One pin is to serve six joints of a pallet truck's lift: both ends of the hydraulic cylinder, both lever pivots and the front ends of both push rods. That makes 1,200 a year.

All six joints share one clevis. Measured from its middle, the inner faces of the two cheeks lie 13.25 mm out, and each cheek is 12 mm thick with a reamed 20 mm bore. Allow 1 mm for shim rings outside each cheek.

The hardest joint is the push rod's. Its rod end has a ball 25 mm wide with a 20 mm bore, and pushes with up to 40 kN when the load sits off centre. At the lever pivots a dry composite bush turns on the pin, through up to 35°; the cylinder's steel eyes tilt on it by under 2°.

The pin must come out with hand tools for service. No grease; indoor air.

Bending decides this pin. The cheeks hold it 19.25 mm from the middle, and half the load acts at 6.25 mm, so 20 kN × 13 mm = 260 N m. On a 19.95 mm section that is about 333 MPa, too near the yield of plain carbon steel. Quenched and tempered 42CrMo4 has about twice that. Shear is only 64 MPa.

The pin is turned from bright bar, induction hardened and ground, because dry bushes need a hard, smooth surface. It is ground to 19.95 mm, so the running play lies on the pin and every bore can be reamed to plain 20.

Circlips hold it, and pliers take them off. The grooves are 19 mm across and 1.3 wide, with 53.3 mm between them: 26.5 of gap, two cheeks, two shims and 0.8 of play. Beyond each groove a 1.5 mm land backs the ring, then a chamfer leads the pin in. It is 60.5 mm long overall and oiled.

The model, in build123d:

```python
"""Clevis pin."""

import math
from build123d import *

LUG_T = 12
CLEVIS = 26.5
LINK_CLEVIS = 25
SIDE_PLAY = 0.8
PIN_SHIM = 1
ARM_X = 45
PIN_PLAY = 0.05
GROOVES = {16: (15.2, 1.1, 1), 20: (19, 1.3, 1.2), 25: (23.9, 1.3, 1.2), 30: (28.6, 1.6, 1.5)}  # DIN 471: groove, its width, ring


def closed(turns):
    """A face from (start, middle, end) arcs and (point,) corners, joined by lines."""
    edges = []
    for turn, following in zip(turns, turns[1:] + turns[:1]):
        if len(turn) == 3:
            edges.append(Edge.make_three_point_arc(*turn))
        if (turn[-1] - following[0]).length > 1e-6:
            edges.append(Edge.make_line(turn[-1], following[0]))
    return Face(Wire(edges))


def outline(*corners, mode=Mode.ADD):
    """A polygon; a corner (x, y, r) is rounded."""
    points, turns = [Vector(*c[:2]) for c in corners], []
    for k, corner in enumerate(corners):
        here = points[k]
        if len(corner) == 2:
            turns.append((here,))
            continue
        back, on = (points[k - 1] - here).normalized(), (points[(k + 1) % len(points)] - here).normalized()
        half, r = math.radians(back.get_angle(on)) / 2, corner[2]
        reach = r / math.tan(half)
        turns.append((here + back * reach, here + (back + on).normalized() * (r / math.sin(half) - r), here + on * reach))
    add(closed(turns), mode=mode)


def turned(outside, inside=None):
    """A round piece along z from its outer and inner contour, each as (diameter, z) from the bottom up."""
    inside = inside or [(0, outside[0][1]), (0, outside[-1][1])]
    with BuildPart() as piece:
        with BuildSketch(Plane.XZ):
            outline(*[(d / 2, z) for d, z in outside + inside[::-1]])
        revolve(axis=Axis.Z)
    return piece.part


CLEVIS_GRIP, LINK_GRIP, BOGIE_GRIP = [gap + 2 * (LUG_T + PIN_SHIM) + SIDE_PLAY for gap in (CLEVIS, LINK_CLEVIS, 2 * ARM_X)]
nominal = 20
grip = CLEVIS_GRIP

d, (root, wide, _) = nominal - PIN_PLAY, GROOVES[nominal]
half = [(d, grip / 2), (root, grip / 2), (root, grip / 2 + wide), (d, grip / 2 + wide), (d, grip / 2 + wide + 1.5), (d - 1.6, grip / 2 + wide + 2.3)]

result = turned([(a, -z) for a, z in half[::-1]] + half)
```
